- The left side wall of a snow blower's bucket, 300 a year.
- Datum: the auger's axis, x to the rear and z up.
- The bucket's 2 mm back is welded along the edge. It runs from (62, -172) round the rear to (94, 236), then over the top to (-198, 380).
- Auger bearing: a flat 100 mm flange inside, on the axis, with three M8 bolts at 41 mm radius, one straight up.
- Skid outside: flat seat, M8 bolts at x -22 and 54, z -148.
- Snow-cutter bar: an M8 bolt at x -148, z 326.
- Loads: 415 N at the bearing when the auger jams, and about 900 N upward on the skid.
- It hangs far ahead of the machine, so every kilogram counts. It must not drum or buckle when snow packs against it.
- Wet snow, grit and salt.

A flat 3 mm wall would be stiff enough to handle but half as heavy again as a 2 mm one. I press 2 mm DC01, a soft drawing steel, and raise a panel 6 mm outward. The wall then works over a depth of 8 mm, which resists buckling and drumming. The price is a press tool for a modest number.

The relief follows the joints. A sunk field round the auger's axis stays at the base level, so the bearing's flange lies flat. The skid's bolts are below the panel on plain sheet. The cutter bar's bolt sits on the raised part. The sloped flanks, 6 mm high over 12 mm, are easy to form.

Loads on the holes are small: 900 N on two M8 bolts in 2 mm sheet is 28 MPa. Two 9 mm square holes are pierced in the upper front.

The blank is laser-cut, embossed, trimmed and pierced. Its edges are broken by hand before welding and powder coating.

CAD program (CadQuery, mm):

```python
"""Left bucket side, about the auger's axis: x runs to the rear, y up and z outward from the inner face of the plain sheet."""

import math
import cadquery as cq

SIDES = (-1, 1)  # front, rear
CLEAR = {3: 3.4, 4: 4.5, 5: 5.5, 6: 6.6, 8: 9, 10: 11}  # clearance holes
AUGER_X = -898
AUGER_Z = 194
BUCKET_T = 2
EMBOSS = 6
EMBOSS_SLOPE = 12
BACK = [(-836, 22), (-669, 131, 183), (-804, 430, 150), (-942, 574, 170), (-1096, 574, 4), (-1096, 558)]
SIDE_OUTLINE = [*BACK[:4], (-1096, 574, 3), (-1058, 125, 110), (-975, 28, 60)]
SIDE_PANEL = [(-1074, 556, 24), (-1040, 140, 80), (-985, 68, 36), (-885, 106, 200), (-800, 84, 40), (-724, 150, 90), (-770, 345, 380), (-955, 556, 130)]
UPPER_FIELD = [(-1016, 430, 18), (-1008, 262, 16), (-915, 302, 200), (-803, 278, 17), (-925, 425, 120)]
LOWER_FIELD = [(-1004, 116, 20), (-890, 130, 400), (-790, 118, 20), (-778, 172, 50), (-830, 255, 90), (-925, 275, 90), (-1004, 215, 70)]
SIDE_DOT = (-948, 352, 34)
SIDE_SQUARES = ((-981, 477), (-1039, 443))
CUTTER_BOLT = (-1046, 520)
END_BOLT_R = 41
SKID_X = -882
SKID_BOLT_OFF = 38
SKID_BOLT_Z = 46


def xy(point):
    return point.real, point.imag


def unit(angle):
    return complex(math.cos(angle), math.sin(angle))


def polar(radius, degrees):
    return xy(radius * unit(math.radians(degrees)))


def turns(points):
    """Each corner of a polygon with the way into it, the angle that it turns to the left and its radius."""
    spots = [complex(*p[:2]) for p in points]
    for i, spot in enumerate(spots):
        before, after = spot - spots[i - 1], spots[(i + 1) % len(spots)] - spot
        turn = after / before
        yield spot, before / abs(before), math.atan2(turn.imag, turn.real), (*points[i], 0)[2]


def inset(points, by):
    """The polygon moved to its left, with its corner radii."""
    return [(*xy(spot + way * by * (1j - math.tan(turn / 2))), r and r - by * math.copysign(1, turn)) for spot, way, turn, r in turns(points)]


def trace(points, z=0):
    """A closed wire through the points at a height; a third number rounds that corner."""
    corners = []
    for spot, way, turn, r in turns(points):
        start = spot - way * r * math.tan(abs(turn) / 2)
        centre = start + way * 1j * math.copysign(r, turn)
        corners.append([xy(centre + (start - centre) * unit(turn * f)) for f in (0, 0.5, 1)])
    path = cq.Workplane("XY", origin=(0, 0, z)).moveTo(*corners[-1][2])
    for (start, middle, end), point in zip(corners, points):
        path = path.lineTo(*start)
        if len(point) == 3:
            path = path.threePointArc(middle, end)
    return path.wire()


def tiers(outline, levels):
    """A solid through one outline at (height, inset) levels."""
    return cq.Workplane(obj=cq.Solid.makeLoft([trace(inset(outline, by), z).val() for z, by in levels], True))


def side_relief(drop=0):
    """All that lies under the outer face of a bucket side, or under its inner face if drop is its thickness."""
    lean = drop * math.tan(math.atan2(EMBOSS, EMBOSS_SLOPE) / 2)
    x, y, r = SIDE_DOT
    relief = tiers(SIDE_PANEL, ((0, lean), (EMBOSS, lean + EMBOSS_SLOPE)))
    for field in (UPPER_FIELD, LOWER_FIELD):
        relief = relief.cut(tiers(field, ((0, EMBOSS_SLOPE - lean), (EMBOSS, -lean))))
    dot = (
        cq.Workplane("XZ", origin=(x, y, 0))
        .polyline([(0, 0), (r - lean, 0), (r - lean - 10, 5), (0, 5)])
        .close()
        .revolve(360, (0, 0, 0), (0, 1, 0))
    )
    block = cq.Workplane("XY", origin=(-1160, -40, -40)).box(500, 680, 40, centered=False)
    return relief.union(dot).union(block).translate((-AUGER_X, -AUGER_Z, BUCKET_T - drop))


END_BOLTS = [polar(END_BOLT_R, a) for a in (90, 210, 330)]
CUTTER_HOLE = (CUTTER_BOLT[0] - AUGER_X, CUTTER_BOLT[1] - AUGER_Z)
SIDE_HOLES = [*END_BOLTS, CUTTER_HOLE, *((SKID_X + s * SKID_BOLT_OFF - AUGER_X, SKID_BOLT_Z - AUGER_Z) for s in SIDES)]


def make_left_bucket_side():
    bolts = cq.Workplane("XY", origin=(0, 0, -20)).pushPoints(SIDE_HOLES).circle(CLEAR[8] / 2).extrude(40)
    squares = (
        cq.Workplane("XY", origin=(0, 0, -20))
        .pushPoints([(x - AUGER_X, z - AUGER_Z) for x, z in SIDE_SQUARES])
        .rect(9, 9)
        .extrude(40)
        .edges("|Z")
        .fillet(0.5)
    )
    return (
        trace(SIDE_OUTLINE, -20)
        .extrude(40)
        .translate((-AUGER_X, -AUGER_Z, 0))
        .cut(bolts)
        .cut(squares)
        .intersect(side_relief())
        .cut(side_relief(BUCKET_T))
    )


result = make_left_bucket_side()
```
